Please design the propeller that turns clockwise, seen from above, on a four-rotor racer of 60 g. Each craft carries two, so 40,000 a year.

It goes straight on a motor shaft 1.0 mm in diameter that stands 5 mm out of the can. Datum is the can's top, on the shaft's axis. The can is fixed and must not be rubbed. The next rotors' axes are 70.7 mm away, with discs of the same size. From 25 mm outwards the blades cross a canopy whose roof reaches 2.3 mm above the datum.

It must lift 15 g in a hover and about 32 g at full throttle, near 26,000 rpm. The motor's peak torque is 3.5 mN m. Pilots press it on and pull it off by hand, and it will hit walls.

A 65 mm diameter uses the 70.7 mm spacing and leaves about 5.5 mm between discs. Two blades twist from about 21° at 9 mm radius to 7° at the tip, a pitch of 22 to 25 mm.

The material is PA6, injection moulded: it is tough in a crash and fills thin blades. These taper from 1.2 to 0.7 mm, with edges 0.5 mm thick. At 26,000 rpm a blade of 0.16 g, centred at 16 mm, pulls with about 20 N; over some 3.4 mm² at the hub that is 6 MPa.

The blades sit high on the 6 mm hub. At 25 mm radius their underside is 3.7 mm above the can, at least 1.4 mm clear of the roof. The bore has three flats on a 0.94 mm circle, which crush onto the shaft. It is 4.4 mm deep, so the shaft's end stops the hub 0.6 mm above the can.

The part in CadQuery (millimetres):

```python
"""Propeller CW. Its origin is on the shaft's axis at the hub's underside, 0.6 mm above the can's top; z points up.
MOTOR_Z and HUB_Z are heights on the craft, where the can's top is at 31."""

import cadquery as cq

CAN_L = 20
MOTOR_Z = 11
SHAFT_OUT = 5
PROP_D, HUB_D, HUB_Z, HUB_L = 65, 4.6, 31.6, 6  # the blades pass at least 1.4 over the canopy
PROP_BORE, PROP_GRIP = 1.04, 0.94  # three flats in the bore crush onto a 1 mm motor shaft; the mould's precision pin forms them to 0.02
HUB_BAND, HUB_R, HUB_DIMPLE = (1.6, 5), 0.9, (2, 0.4)  # z of the cylinder that carries the blades; its crown, and the dimple in that
EDGE_LAND, CAMBER = 0.5, 0.03
BLADE = [
    (1.2, 1.5, 4.7, -1.5, 2.6, 1.2),
    (5, 2.6, 5.0, -2.6, 2.4, 1.1),
    (9, 3.2, 4.9, -3.2, 2.4, 1.05),
    (13, 3.5, 4.7, -3.5, 2.6, 1.0),
    (17, 3.6, 4.5, -3.75, 2.8, 0.95),
    (21, 3.3, 4.4, -3.8, 3.1, 0.9),
    (25, 2.7, 4.3, -3.5, 3.4, 0.85),
    (29, 1.9, 4.2, -3.0, 3.6, 0.8),
    (PROP_D / 2, 1.0, 4.1, -2.3, 3.7, 0.7),
]


def blade_line(row, hand):
    """Leading edge, crest of the camber and trailing edge of one blade section, as (y, z)."""
    _, lead_y, lead_z, trail_y, trail_z, _ = row
    crest = ((lead_y + trail_y) / 2, (lead_z + trail_z) / 2 + CAMBER * (lead_y - trail_y))
    return [(hand * y, z) for y, z in ((lead_y, lead_z), crest, (trail_y, trail_z))]


hand = -1

sections = []
for row in BLADE:
    half = (EDGE_LAND / 2, row[-1] / 2, EDGE_LAND / 2)
    back, face = ([(y, z + side * h) for (y, z), h in zip(blade_line(row, hand), half)] for side in (1, -1))
    section = (
        cq.Workplane("YZ", origin=(row[0], 0, 0))
        .spline(back)
        .lineTo(*face[-1])
        .spline(face[::-1])
        .close()
    )
    sections.append(section.val())
blade = cq.Workplane(obj=cq.Solid.makeLoft(sections))

r, (low, high) = HUB_D / 2, HUB_BAND
dimple, floor = HUB_DIMPLE[0] / 2, HUB_L - HUB_DIMPLE[1]
hub = (
    cq.Workplane("XZ")
    .polyline([(0, 0), (r - 0.3, 0), (r, low), (r, high), (r - 0.05, HUB_L), (dimple, HUB_L), (dimple - 0.2, floor), (0, floor)])
    .close()
    .revolve(360, (0, 0), (0, 1))
    .faces(">Z")
    .edges(cq.selectors.RadiusNthSelector(-1))
    .fillet(HUB_R)
)

# Bore for the shaft, with a lead-in
bore_depth = MOTOR_Z + CAN_L + SHAFT_OUT - HUB_Z
bore = (
    cq.Workplane("XY")
    .circle(PROP_BORE / 2)
    .extrude(bore_depth)
    .intersect(cq.Workplane("XY").polygon(3, 2 * PROP_GRIP).extrude(bore_depth))
)
lead_in = cq.Workplane(obj=cq.Solid.makeCone(PROP_GRIP / 2 + 0.3, PROP_GRIP / 2 - 0.05, 0.35))

result = (
    blade.union(blade.rotate((0, 0, 0), (0, 0, 1), 180))
    .union(hub)
    .cut(bore)
    .cut(lead_in)
)
```
